This is the cylinder and nozzle of a disposable 50 mL dispensing tip, 500,000 a year, in which an HDPE piston must deliver 1 mL ±0.5% for each millimetre of its 52 mm stroke; water, ethanol and the level must be safe and visible in it, with marks at quarter fills. Measured from the outlet, the piston at rest has a 1.6 to 42.9 mm nose, widening from 0.7 to 4.2 mm, then a head sloping at 30° to a 35.4 mm rim at 51.9 mm, and a sealing lip, 35.9 mm across when free, at 55.0 mm. At 122 mm a bayonet adapter seats on the end face and turns 38° clockwise under three lugs (45.2 mm circle, 50° wide, 120° pitch, lower edges 2.3 to 2.9 mm below the face, with a click), holding against 80 N, while 5 mL of water leaves in 0.2 s at about 0.5 bar.

The dose fixes the bore: 35.7 mm gives 1,001 mm². It has no draft, because even 0.1° over the stroke would change the area by 1%. Medical polypropylene stands ethanol and is clear enough to read through, and injection moulding suits the volume.

The wall is 1 mm. At the 0.1 mm deep scale marks, 0.5 bar gives 0.05 × 17.85 / 0.9 = 1 MPa. A 1.8 mm outlet passes 25 mL/s at 10 m/s, which takes the 0.5 bar. The nozzle's bore widens to 5 mm to take the nose, with an R2.5 flare to lead it in, and the floor slopes at 30° to match the head.

The lugs are hollow and open toward the nozzle, so the mould needs no slides and no thick lump sinks. Their edges ramp by 1.5° to tighten the adapter, and a 0.3 mm notch gives the click. A lead-in at the mouth guides the lip, and a bead about 0.1 mm high keeps the piston from falling out.

The part in CadQuery (millimetres):

```python
"""Barrel."""

from math import asin, cos, radians, sin, tan
import cadquery as cq

DRAFT = 1
EDGE_R, ROOT_R = 0.25, 0.4  # outside and inside corners
CONE_ANGLE = 30  # slope of the barrel's floor and of the piston's head
BORE_R = 35.7 / 2  # 1 mL a millimetre, so the bore and its even wall have no draft
WALL = 1.0
BARREL_R = BORE_R + WALL
BARREL_L = 122.0
NOZZLE_L = 42.5
NOZZLE_TIP_R, NOZZLE_ROOT_R, NOZZLE_EDGE_R = 1.6, 3.4, 0.4
OUTLET_R, THROAT_R = 0.9, 2.5
THROAT_FLARE_R = 2.5  # leads the piston's nose back into the nozzle
STEP, STEP_H = 0.2, 0.6  # seam at the foot of the cylinder
FLANGE_R, FLANGE_T = 20.2, 1.0
LEAD_IN = 0.5  # guides the lip from the mouth to the bead's crest
BEAD, BEAD_Z = 0.12, 120.0  # catches the lip; only a hard pull passes it
BEAD_CATCH = 0.2  # height of its steep face
LUGS, FIRST_LUG = 3, 15  # evenly spaced
LUG_R, LUG_H, LUG_ARC = 22.6, 2.6, 50
LUG_WALL, LUG_CORNER_R = 0.8, 0.5
LUG_RAMP = 1.5  # degrees; the adapter tightens as it turns clockwise
GUSSET_R, GUSSET_H = 20.8, 5.5
NOTCH_ANGLE, NOTCH_R, NOTCH_DEPTH = -12.5, 1.1, 0.3  # the detent that keeps the adapter locked
ENTRY_ANGLE, ENTRY_SLOPE = 19, 10  # the skirt's edge is bevelled from here on, to let the ledge in
DIMPLE_AT, DIMPLE_R, DIMPLE_H = 20.3, 1.0, 0.1  # one on each lug keeps its gate's scar under the rim
STROKE = 50.0
TICKS = 5
SPINE_ANGLE, TICK_LONG, TICK_SHORT = 95, 13, 9  # degrees round the barrel
MARK_W, MARK_DEPTH, MARK_R = 0.6, 0.1, 0.12
HEAD_R = BORE_R - 0.15  # guides the piston, so that it tilts 3 degrees at most
SKIRT_H = 3.4
LIP_H = 0.3


def cone_z(r, above=0.0):
    """Height at radius r of the barrel's outer cone, or of a face that lies parallel above it."""
    return NOZZLE_L + (r - NOZZLE_ROOT_R) * tan(radians(CONE_ANGLE)) + above / cos(radians(CONE_ANGLE))


FLANGE_Z = BARREL_L - FLANGE_T
LIP_TOP = cone_z(HEAD_R, WALL) + SKIRT_H
ZERO_Z = LIP_TOP - LIP_H  # the lowest tick lies on the sealing line
BORE = [(OUTLET_R, 0), (THROAT_R, cone_z(THROAT_R, WALL)), (BORE_R, cone_z(BORE_R, WALL)),
        (BORE_R, BEAD_Z - BEAD_CATCH), (BORE_R - BEAD, BEAD_Z), (BORE_R + LEAD_IN, BARREL_L)]


def fillet_corners(sketch, radius, *points):
    for x, y in points:
        nearest = cq.selectors.NearestToPointSelector((x, y, 0))
        sketch = sketch.reset().vertices(nearest).fillet(radius)
    return sketch.reset()


def lug_edge(angle):
    """A plane that faces outward, with its origin level with the lower edge of a lug's skirt."""
    x, y = cos(radians(angle)), sin(radians(angle))
    r = GUSSET_R + ROOT_R
    z = BARREL_L - LUG_H + LUG_R * y * tan(radians(LUG_RAMP))
    return cq.Plane(origin=(r * x, r * y, z), xDir=(-y, x, 0), normal=(x, y, 0))


def sector(inset):
    """The lug's outline with sharp corners, moved inward by inset."""
    half = radians(LUG_ARC / 2)
    r = LUG_R - inset
    end = half - asin(inset / r)
    apex, x, y = (inset / sin(half), 0), r * cos(end), r * sin(end)
    return cq.Sketch().segment(apex, (x, -y)).arc((x, -y), (r, 0), (x, y)).segment((x, y), apex).assemble()


def lug():
    """A shelf on +x with a turned-down, ramped skirt, closed at each end by a gusset."""
    height = LUG_H + GUSSET_H
    draft = height * tan(radians(DRAFT))
    up = cq.Location(cq.Vector(0, 0, height))

    shelf = (
        cq.Workplane("XY", origin=(0, 0, BARREL_L - height))
        .placeSketch(
            sector(draft).vertices(">Y or <Y").fillet(LUG_CORNER_R - draft).reset(),
            sector(0).vertices(">Y or <Y").fillet(LUG_CORNER_R).reset().moved(up),
        )
        .loft()
    )
    hollow = (
        cq.Workplane("XY", origin=(0, 0, FLANGE_Z - height))
        .placeSketch(sector(LUG_WALL - draft), sector(LUG_WALL).moved(up))
        .loft()
    )

    ramp = cq.Plane(origin=(0, 0, BARREL_L - LUG_H), xDir=(1, 0, 0), normal=(0, -1, -tan(radians(LUG_RAMP))))
    under = cq.Sketch().polygon([
        (GUSSET_R, 0), (2 * BARREL_R - GUSSET_R, -2 * GUSSET_H), (2 * LUG_R, -2 * GUSSET_H),
        (2 * LUG_R, 0), (GUSSET_R, 0)])
    under = fillet_corners(under, ROOT_R, (GUSSET_R, 0))
    below = cq.Workplane(ramp).placeSketch(under).revolve(360, (0, 0, 0), (0, 1, 0))

    notch = cq.Workplane(lug_edge(NOTCH_ANGLE)).center(0, NOTCH_DEPTH - NOTCH_R).circle(NOTCH_R).extrude(LUG_H)
    entry = (
        cq.Workplane(lug_edge(ENTRY_ANGLE))
        .transformed(rotate=(0, 0, ENTRY_SLOPE))
        .center(0, -LUG_H / 2)
        .rect(4 * LUG_H, LUG_H)
        .extrude(LUG_H)
    )
    inside = cq.Workplane("XY").circle(BARREL_R - WALL / 2).extrude(2 * BARREL_L)
    return shelf.cut(hollow).cut(below).cut(notch).cut(entry).cut(inside)


def graduation():
    """Flat grooves with round roots for the spine and its ticks, 12.5 mL apart."""
    centre = BARREL_R - MARK_DEPTH + WALL / 2
    groove = cq.Sketch().rect(WALL, MARK_W).vertices().fillet(MARK_R).reset()
    marks = (
        cq.Workplane("XY", origin=(0, 0, ZERO_Z - MARK_W))
        .placeSketch(groove.moved(cq.Location(cq.Vector(centre, 0, 0))))
        .extrude(STROKE + 2 * MARK_W)
    )
    for k in range(TICKS):
        tick = (
            cq.Workplane("XZ")
            .placeSketch(groove.moved(cq.Location(cq.Vector(centre, ZERO_Z + k * STROKE / (TICKS - 1), 0))))
            .revolve(TICK_SHORT if k % 2 else TICK_LONG, (0, 0, 0), (0, 1, 0))
        )
        marks = marks.union(tick)
    return marks


foot_r = BARREL_R - STEP
step_z = cone_z(foot_r) + STEP_H
tip, root, neck = (NOZZLE_TIP_R, 0), (NOZZLE_ROOT_R, NOZZLE_L), (BARREL_R, FLANGE_Z)

section = cq.Sketch().polygon([
    tip, root, (foot_r, cone_z(foot_r)), (foot_r, step_z), (BARREL_R, step_z), neck,
    (FLANGE_R, FLANGE_Z), (FLANGE_R, BARREL_L), *reversed(BORE), tip])
section = fillet_corners(section, NOZZLE_EDGE_R, tip)
section = fillet_corners(section, ROOT_R, root, neck, BORE[2])
section = fillet_corners(section, THROAT_FLARE_R, BORE[1])
section = fillet_corners(section, EDGE_R, BORE[4])
barrel = cq.Workplane("XZ").placeSketch(section).revolve(360, (0, 0, 0), (0, 1, 0))

one_lug = lug()
for i in range(LUGS):
    barrel = barrel.union(one_lug.rotate((0, 0, 0), (0, 0, 1), FIRST_LUG + i * 360 / LUGS))

dimples = (
    cq.Workplane("XY", origin=(0, 0, BARREL_L))
    .polarArray(DIMPLE_AT, FIRST_LUG, 360, LUGS)
    .circle(DIMPLE_R)
    .extrude(DIMPLE_H, both=True)
)
barrel = barrel.cut(dimples)
barrel = barrel.cut(graduation().rotate((0, 0, 0), (0, 0, 1), SPINE_ANGLE))

result = barrel
```
